A motor-driven bolt pushes the wedge that clamps our telescope to its platform. Please design the piece that holds the bolt's outer bearing and takes its thrust.

Datum: the bolt's axis, where it leaves the flat outer face of an 8 mm aluminium gear cover. The cover has a 35 mm hole there. The bearing is 17 × 40 × 12 mm, and its inner side lies level with the cover's face. The bolt's shoulder pushes the inner ring outward with 2 kN in normal clamping, and with up to 12 kN if the motor stalls against the end stop. This bearing alone fixes the bolt lengthways.

The bolt ends 16 mm above the cover, and a hand crank must still reach it. Room on the cover is 45 mm each side of the axis toward the motor and away from it, and 55 mm each way across. It works in vacuum. We need one a year.

The thrust tries to push the bearing out through the cap, so the cap needs a shoulder outside the outer ring and a firm hold on the cover. I mill it from 6061 as a 72 mm square, 15 mm thick. That leaves the bolt's end standing 1 mm proud for the crank.

The bearing is bonded into a 40.02 mm bore, 12 mm deep. Behind it a 3 mm lip narrows the hole to 37 mm. The ring's rounded corner can take up to 1 mm of its face, so the lip touches it over at least π/4 × (38² − 37²) = 59 mm². A stall then gives at most 12,000 / 59 = 203 MPa, still under the alloy's yield of about 275 MPa. A plain ball bearing of this size has a static rating of only about 4.8 kN, so a full stall would dent it, though the cap would hold. Along its axis such a bearing should take no more than half that rating, 2.4 kN. Holding the motor to that won't do: it leaves only 20% over the 2 kN of normal clamping, and with friction at 0.12 instead of 0.1 the wedge would stick before it is shut. So I fit a four-point contact bearing of the same size, QJ 203, with vacuum grease. Its static rating is about 10 kN, and a stall counts as 0.58 × 12 = 7.0 kN, which it bears. Its inner ring is split, so I ask the bolt's designer for a 17 × 1 mm retaining ring in the 16 − 12 = 4 mm that stand out beyond the bearing. Its groove is 16.2 mm across and 1.1 mm wide, and begins 12 mm from the cover, which leaves 4 − 1.1 = 2.9 mm of bolt outside it. The ring goes on through the cap's 37 mm hole once the cap is in place, and keeps the halves together; the clamping thrust doesn't pass through it.

Five M5 screws share the stall thrust; the fifth sits to one side, so the worst carries about 3 kN. Two 6 mm dowel holes, 27 mm either side of the axis, are reamed together with the cover, so the bearing returns to the same centre after service.

CAD program (CadQuery, mm):

```python
"""Bearing cap."""

import cadquery as cq

CLEARANCE = {3: 3.4, 4: 4.5, 5: 5.5, 6: 6.6, 8: 9, 10: 11}
BONDED = 0.02
DOWEL_D = 6
CAP_SIDE, CAP_T = 72, 15
BOLT_BEARING = (17, 40, 12)  # QJ 203, four-point contact: a stall would dent a plain ball bearing
CAP_DOWELS = [(0, -27), (0, 27)]
CAP_SCREWS = [(-27, -27), (-27, 27), (27, -27), (27, 27), (29, 0)]

cap = (
    cq.Workplane("XY")
    .box(CAP_SIDE, CAP_SIDE, CAP_T, centered=(True, True, False))
    .edges("|Z")
    .fillet(5)
    .faces(">Z")
    .workplane(origin=(0, 0, CAP_T))
    .hole(BOLT_BEARING[1] - 3)
    .faces("<Z")
    .workplane(origin=(0, 0, 0))
    .hole(BOLT_BEARING[1] + BONDED, BOLT_BEARING[2])
    .faces("<Z")
    .edges(cq.selectors.RadiusNthSelector(-1))
    .chamfer(0.5)
)

cap = (
    cap.faces(">Z")
    .workplane(origin=(0, 0, CAP_T))
    .pushPoints(CAP_SCREWS)
    .hole(CLEARANCE[5])
    .faces(">Z")
    .workplane(origin=(0, 0, CAP_T))
    .pushPoints(CAP_DOWELS)
    .hole(DOWEL_D)
)

result = cap
```
